Our fertilizer hopper rides on a tool that swings up for travel, and then tips 60 degrees forward. Something must keep the load from pouring over its front edge.

Take the mouth's front outer edge as datum, at the level of the rim's top. The mouth is 920 wide and 475 front to back. Its rim is turned in 20 mm all round, with 6.6 mm holes in the front rim 10 mm behind the datum, in the middle and 380 mm to each side. Triangular side plates will be welded to your ends and follow their shape.

Tipped, fertilizer presses on it with about 200 N, most of it near the foot. With the tool down, sacks are emptied in from behind, through at least 250 mm of free mouth. Wet and corrosive. 300 a year.

The board should stand upright just when the hopper is tipped. Leaning it back over the mouth at 36 degrees does that: tipped by 60, it stands at 96.

Its length is a compromise with filling. At 215 mm it covers 174 mm of the mouth beyond the front rim, and 261 mm stays free before the rear one. Tipped, it makes a wall about 214 mm high.

It is one 2 mm S235 sheet with a single bend. The 20 mm foot lies on the rim and is bolted through three 6.6 mm holes. Even without its side plates the bend would see only 200 N × 72 mm = 14 N m over 920 mm, about 24 MPa. It is laser-cut and folded, with its cut edges broken 0.3 mm for the hands that empty sacks, and painted after the side plates are welded on.

CAD program (build123d, mm):

```python
"""Splash board. It leans over the mouth, and keeps the load in when the tool is up.

Drawn with the tool down: x runs across from the mouth's middle, y back and z up from the tool's pivot. The mouth's front outer edge, at the rim's top, lies at y = 136, z = 269.
"""

import math
from build123d import *

def polar(radius, angle, centre=(0, 0)):
    return centre[0] + radius * math.cos(math.radians(angle)), centre[1] + radius * math.sin(math.radians(angle))


CLEAR = {5: 5.5, 6: 6.6, 8: 9, 10: 11, 12: 13.5, 16: 17.5, 20: 22}  # ISO 273 clearance holes
PANEL_HOLE = 16.3
EDGE_BREAK = 0.3  # brushed onto the cut edges of the panels, before they are bent and painted
HOPPER_HALF = 460
MOUTH_Y = (136, 611)
MOUTH_Z = 269
RIM = 20
BOARD_ANGLE = 36
BOARD_L = 215
BOARD_SCREWS = (-380, 0, 380)
SKIN = 2
SIDE = Plane.YZ
TOP = Plane.XY


def face_of(edges):
    face = Face(Wire(edges))
    return face if face.normal_at().Z > 0 else -face


def outline(*points):
    """A face through points (u, v), or (u, v, radius) for a rounded corner."""
    corners = []
    for before, point, after in zip(points[-1:] + points[:-1], points, points[1:] + points[:1]):
        here, radius = Vector(*point[:2]), point[2] if len(point) > 2 else 0
        back, on = (Vector(*before[:2]) - here).normalized(), (Vector(*after[:2]) - here).normalized()
        half = math.radians(back.get_angle(on)) / 2
        corners.append((here + back * (radius / math.tan(half)), here + (back + on).normalized() * (radius / math.sin(half) - radius), here + on * (radius / math.tan(half))) if radius else (here,))
    arcs = [Edge.make_three_point_arc(*c) for c in corners if len(c) == 3]
    return face_of(arcs + [Edge.make_line(a[-1], b[0]) for a, b in zip(corners, corners[1:] + corners[:1]) if (a[-1] - b[0]).length > 1e-6])


def discs(centres, d):
    return [Pos(*c) * face_of([Edge.make_circle(d / 2)]) for c in centres]


def folded(points, thickness, radius=None):
    """The section of a bent sheet. The points run along one face, the metal lies to their left; a third number is that bend's inner radius."""
    ways = [(Vector(*b[:2]) - Vector(*a[:2])).normalized() for a, b in zip(points, points[1:])]
    near, far = [], []
    for point, into, out in zip(points, ways[:1] + ways, ways + ways[-1:]):
        turn = into.cross(out).Z
        inner = point[2] if len(point) > 2 else radius or thickness
        beside = Vector(*point[:2]) + (into + out).rotate(Axis.Z, 90) * (thickness / (1 + into.dot(out)))
        radii = (0, 0) if abs(turn) < 1e-9 else (inner + thickness, inner) if turn > 0 else (inner, inner + thickness)
        near.append((*point[:2], radii[0]))
        far.append((beside.X, beside.Y, radii[1]))
    return outline(*near, *far[::-1])


def pad(plane, faces, low, high, mode=Mode.ADD):
    """Extrudes faces drawn on the plane, between two heights above it."""
    extrude([plane.offset(low) * f for f in (faces if isinstance(faces, list) else [faces])], amount=high - low, dir=plane.z_dir, mode=mode)


def cut(plane, faces, low=-2000, high=2000):
    pad(plane, faces, low, high, Mode.SUBTRACT)


def break_edges(sheet, thickness, edge, relief=0):
    """Breaks the outline and the openings of a sheet piece on both faces; screw holes and bend reliefs up to the given length stay as cut. With no edge, the piece is as the laser leaves it."""
    if edge:
        cuts = [f for f in sheet.faces() if 2 * f.area < thickness * sum(e.length for e in f.edges()) and any(abs(e.length - thickness) < 0.01 for e in f.edges())]
        skin = {e for f in sheet.faces() if f not in cuts for e in f.edges()}
        chamfer([e for f in cuts for e in f.edges() if e in skin and e.length > relief and not (e.is_closed and 2 * e.radius <= PANEL_HOLE + 0.01)], edge)


BOARD_FOOT = MOUTH_Y[0] + RIM
BOARD_HOLES_AT = [(x, MOUTH_Y[0] + RIM / 2) for x in BOARD_SCREWS]
BOARD_TOP = polar(BOARD_L, BOARD_ANGLE, (BOARD_FOOT, MOUTH_Z))
edge = EDGE_BREAK

with BuildPart() as board:
    pad(SIDE, folded([(MOUTH_Y[0], MOUTH_Z), (BOARD_FOOT, MOUTH_Z), BOARD_TOP], SKIN), -HOPPER_HALF, HOPPER_HALF)
    cut(TOP, discs(BOARD_HOLES_AT, CLEAR[6]), MOUTH_Z - 1, MOUTH_Z + 3)
    break_edges(board.part, SKIN, edge)

result = board.part
```
